Suspension arms on a 2.4 kg model truck swing on steel pins that lie lengthwise. Your part holds one end of the left and the right pin; a second one faces it, 38.6 mm away.

Taking the centreline on top of the base plate as zero:
- pins are 3 mm across, at 22 mm to each side and 7 mm up, and enter your inner face by 5.7 mm;
- 2.9 mm tapping screws come up through the plate at 11 mm to each side, 4 mm behind your inner face, with 7 mm of thread;
- the arms' ends run against the inner face.

A wheel striking a kerb puts 310 N sideways on a pin's end and 120 N lengthwise on the face. Pins must stay in without clips, yet come out once the part is unscrewed. Expect mud and spilt fuel. Yearly need: 40,000.

Holding both pins in one bridge lets sideways pulls from left and right partly cancel within the part, and needs only two screws. At 40,000 a year it is moulded, in PA6-GF30 for stiffness at the pins.

The pin holes are blind: 3.05 mm across at the floor, 3.17 mm at the mouth for draft, and 5.9 mm deep in a part 8 mm thick. The remaining 2.1 mm keeps each pin in, so no clip is needed. A kerb hit presses 310 N on 3 × 5.7 mm, 18 MPa. A chamfer at each mouth helps the pin in.

Three windows run through the bridge between pins and screws. They keep the top and bottom bands about 2.5 mm thick, so these cool evenly. The blocks left around the screws are 7.7 mm wide and take pilot holes 8.5 mm deep. The mould opens along the pins, and one side core forms both screw holes. As drawn, the foot under each pin is still 5.5 mm of solid plastic, which cools last and may sink or hold a void. Before the mould is made, each foot needs a hole 3 mm across and 3 mm deep from below, in line with the screws and 21 mm to each side; the same side core can form it.

The part in build123d (millimetres):

```python
"""Arm mount. The top of the base plate lies at z = 51; x = 0 is the middle of the part's thickness, and the inner face is at x = -4."""

from math import dist, radians, tan
from build123d import *

PLATE_Z = 51
DRAFT = 1
PIN_DRAFT = 0.6
PILOT = 2.3
LEAD_IN = 0.4
INNER_PIN = (22, 58)
MOUNT_FROM, MOUNT_TO, MOUNT_SCREW_Y = 19.3, 27.3, 11  # arm mounts
HINGE_HOLE = 3.05
YZ = Plane.YZ
UP, DOWN, AFT, FORE, RIGHT, LEFT = (Vector(v) for v in ((0, 0, 1), (0, 0, -1), (1, 0, 0), (-1, 0, 0), (0, 1, 0), (0, -1, 0)))
SIDES = (1, -1)


def outline(points, r=0):
    """A flat face through points; a third number is that corner's radius, else r."""
    corners = [Vector(*p[:2]) for p in points]
    turn = sum(a.cross(b).Z for a, b in zip(corners, corners[1:] + corners[:1]))
    face = Face(Wire.make_polygon(corners if turn > 0 else corners[::-1]))
    for p, corner in zip(points, corners):
        if radius := (p[2] if len(p) > 2 else r):
            face = face.fillet_2d(radius, [face.vertices().sort_by_distance(corner)[0]])
    return face


def flipped(points):
    return [(-p[0], *p[1:]) for p in reversed(points)]


def both(points):
    """Half an outline, completed about its upright middle line."""
    return points + [p for p in flipped(points) if p[0]]


def box(u0, u1, v0, v1, r=0):
    return outline([(u0, v0), (u1, v0), (u1, v1), (u0, v1)], r)


def prism(plane, sketch, start, end, draft=0):
    """The sketch drawn along the plane's normal from start to end, narrowing by the draft."""
    solids = []
    for face in sketch.faces():
        solid = Solid.extrude(face.moved(Location((0, 0, start))), (0, 0, end - start))
        if draft:
            walls = [f for f in solid.faces() if f.bounding_box().size.Z > abs(end - start) / 2]
            solid = solid.draft(walls, Plane((0, 0, start), z_dir=(0, 0, end - start)), draft)
        solids.append(solid.moved(plane.location))
    return solids


def slab(plane, sketch, low, high, parting=0):
    """A pad to both sides of the parting, with draft each way."""
    add(prism(plane, sketch, parting, low, DRAFT) + prism(plane, sketch, parting, high, DRAFT))


def cylinder(a, b, d, d_end=None):
    way = Vector(b) - Vector(a)
    plane = Plane(a, z_dir=way)
    return Solid.make_cone(d / 2, d_end / 2, way.length, plane) if d_end else Solid.make_cylinder(d / 2, way.length, plane)


def drill(holes):
    """Each hole is (mouth, floor, diameter)."""
    add([cylinder(*hole) for hole in holes], mode=Mode.SUBTRACT)


def core_pin(mouth, floor, d):
    """A moulded hole, d across at its floor, which widens toward its mouth."""
    return cylinder(floor, mouth, d, d + 2 * dist(mouth, floor) * tan(radians(PIN_DRAFT)))


def cored(holes):
    add([core_pin(*hole) for hole in holes], mode=Mode.SUBTRACT)


def lead_in(mouth, way, d):
    """The chamfer at the mouth of a hole that runs along way."""
    return cylinder(Vector(mouth) - way * 0.1, Vector(mouth) + way * (LEAD_IN + 0.1), d + 2 * LEAD_IN + 0.2, d - 0.2)


MOUNT_U = (MOUNT_FROM + MOUNT_TO) / 2
HINGE_PIN_L = 50
ARM_MOUNT_HOLES = [((0, s * MOUNT_SCREW_Y, PLATE_Z), (0, s * MOUNT_SCREW_Y, PLATE_Z + 8.5), PILOT) for s in SIDES]

half, y, z = (MOUNT_TO - MOUNT_FROM) / 2, *INNER_PIN
with BuildPart() as part:
    slab(YZ, outline(both([(y + 2.5, PLATE_Z, 1), (y + 4.5, z, 4), (y + 3, z + 4.4, 2.5)])) - box(-7, 7, PLATE_Z + 2.5, z + 2, 1.5) - [box(s * 16.2 - 1.5, s * 16.2 + 1.5, PLATE_Z + 2.5, z + 2, 1) for s in SIDES], -half, half)
    cored([((-half, s * y, z), (HINGE_PIN_L / 2 + 0.2 - MOUNT_U, s * y, z), HINGE_HOLE) for s in SIDES])
    add([lead_in((-half, s * y, z), AFT, HINGE_HOLE) for s in SIDES], mode=Mode.SUBTRACT)
    drill(ARM_MOUNT_HOLES)

result = part.part
```
